This bracket holds the brass bushing of a hand-turned feed screw on a slide base's side; seen from outside, the knob points right, and sizes run from the slide's middle toward the knob, up from its underside and out from its side. The bushing's 9.5 mm nose, exchangeable for a 3/8 inch micrometer's, lies 13.5 mm out and 12.5 mm up, with its shoulder at 48 mm and a nut 12 mm across flats 13 mm behind it; the base has M3 threads at 18 and 25.5 mm, 4.5 mm up, and at 41.5 mm, 3.5 mm up; the first two also clamp a 0.76 mm lock strip, its back 4 mm out. A carriage passes from 17 mm up, its stop block comes to 13.2 mm, the screw thrusts with 474 N, a hand may knock the knob outward with 100 N at 109 mm, and 100 a year are wanted.

A knock on the knob decides how this bracket is held. It is milled from 6061-T6 and anodised, as a boss with a thin lug.

- **Boss:** 13 mm long, to suit the bushing's shoulder and nut. The 9.525 mm bore takes either nose and has at least 3.2 mm of metal outside and above it. Toward the slide the top slopes down to 16.5 mm, which clears the carriage.
- **Lug:** 4 mm thick, so the strip on it lies 4 mm out. It starts at 14.5 mm, 1.3 mm clear of the stop block's reach.
- **Third screw:** it sits under the bushing. Without it, the knock would bend the lug at its root with 100 x 74 = 7,400 N mm. On a 9 x 4 mm section that is 308 MPa, more than 6061-T6 bears.
- **Notch:** 6.2 mm wide, it lets that screw's head in. Its seat is 4.76 mm out, level with the strip's face, so all three screws are the same length.

The model, in OpenSCAD:

```openscad
// X drive mount.

$fn = 96;
eps = 0.01;

CLEAR_M3 = 3.4;
SLIDE_H = 25;
TRACK_Z = SLIDE_H / 2;
RAIL_H = 8;
DRIVE_D = 13.5;
MOUNT_U = 35;
MOUNT_T = 13;
MOUNT_R = 8;
MOUNT_SOLE = 8;
MOUNT_CORNER = 6;
LUG_U = 14.5;
LUG_H = 9;
LUG_HOLES = [18, 25.5];
LUG_Z = 4.5;
BOSS_SCREW_Z = 3.5;  // the screw under the bushing takes a knock on the knob
NOTCH_W = 6.2;
MOUNT_BORE = 9.525;
BACK_T = 4;
STRIP_T = 0.76;
RAIL_TOP = TRACK_Z + RAIL_H / 2;
MOUNT_HOLES = [
    for (u = LUG_HOLES) [u, LUG_Z],
    [MOUNT_U + MOUNT_T / 2, BOSS_SCREW_Z]
];

hand = -1;

// The boss of a drive mount, as (d, z).
module mount_outline() {
    top = TRACK_Z + MOUNT_R;
    out = DRIVE_D + MOUNT_R;
    hull() {
        polygon([[0, 0], [MOUNT_SOLE, 0], [MOUNT_SOLE, top], [0, RAIL_TOP]]);
        // only the two outer corners are round
        offset(r = MOUNT_CORNER)
            offset(delta = -MOUNT_CORNER)
                polygon([[0, 0], [MOUNT_SOLE, 0], [out, LUG_Z],
                         [out, top], [MOUNT_SOLE, top], [0, RAIL_TOP]]);
    }
}

module boss() {
    translate([MOUNT_U, 0, 0])
        rotate([90, 0, 90])
            linear_extrude(MOUNT_T)
                difference() {
                    mount_outline();
                    translate([DRIVE_D, TRACK_Z])
                        circle(d = MOUNT_BORE);
                }
}

module lug() {
    translate([LUG_U, 0, 0])
        cube([MOUNT_U - LUG_U, BACK_T, LUG_H]);
}

// notch for the head of the third screw
module notch() {
    x = MOUNT_HOLES[len(MOUNT_HOLES) - 1][0];
    hull()
        for (z = [0, BOSS_SCREW_Z])
            translate([x, BACK_T + STRIP_T, z])
                rotate([-90, 0, 0])
                    cylinder(d = NOTCH_W, h = DRIVE_D + MOUNT_R);
}

module screw_holes() {
    for (p = MOUNT_HOLES)
        translate([p[0], -eps, p[1]])
            rotate([-90, 0, 0])
                cylinder(d = CLEAR_M3, h = BACK_T + STRIP_T + 2 * eps);
}

mirror([hand < 0 ? 1 : 0, 0, 0])
    difference() {
        union() {
            boss();
            lug();
        }
        notch();
        screw_holes();
    }
```
